- Fixed anchor for the compression spring that snaps a switch over; the spring swings about it.
- It stands on a 3 mm steel plate with a 1.5 mm cover sheet behind. Holes in both can be cut to suit. Datum: the plate's free face.
- A flat guide, 3 mm thick and 14.4 mm wide, slides past the post with its middle plane 14.6 mm from the datum. Its slot can be cut to suit, but must leave 4 mm of steel at each side.
- The spring pushes through a washer, 24 mm outside and 15 mm bore, that straddles the guide and bears on the post at both sides of it.
- Force: 230 to 355 N, square to the post.
- It must never work loose. Lightly greased, 2,000 a year.

The guide allows a slot of at most 6.4 mm, so the post is 6 mm across. The 355 N acts 13.1 mm above its root, which gives 4.65 N m and about 220 MPa in bending. That rules out a soft rivet steel. I turn it from 23MnB4 bolt steel, which is stronger and still ductile enough to peen.

It stands 26 mm from the plate, so the washer has post to bear on at both sides of the guide. At the root a collar, 14 mm across and 1.5 thick, seats on the plate and steadies the post against tipping. The washer's edge clears it by 1.1 mm.

Behind the collar an 8 mm spigot passes through plate and cover, 4.5 mm in all, and is peened over outside. There is no thread to work loose, and the spigot is thicker than the post it holds. Zinc plating comes before peening.

CAD program (FreeCAD, mm):

```python
"""Spring post."""

import FreeCAD as App
import Part
from FreeCAD import Vector

T, PLATE = 1.5, 3  # case sheet, mechanism plate
PEENED_H = 1.5
POST_D, POST_L, POST_SPIGOT, POST_COLLAR = 6, 26, 8, (14, 1.5)
steps = [POST_COLLAR, (POST_D, POST_L - POST_COLLAR[1])]
d = POST_SPIGOT
grip = PLATE + T

pin = []
z = 0
for across, length in steps:
    pin.append(Part.makeCylinder(across / 2, length, Vector(0, 0, z)))
    z += length
pin.append(Part.makeCylinder(d / 2, grip, Vector(0, 0, -grip)))
pin.append(Part.makeCylinder(1.5 * d / 2, PEENED_H, Vector(0, 0, -grip - PEENED_H)))

result = pin[0].multiFuse(pin[1:]).removeSplitter()
Part.show(result)
```
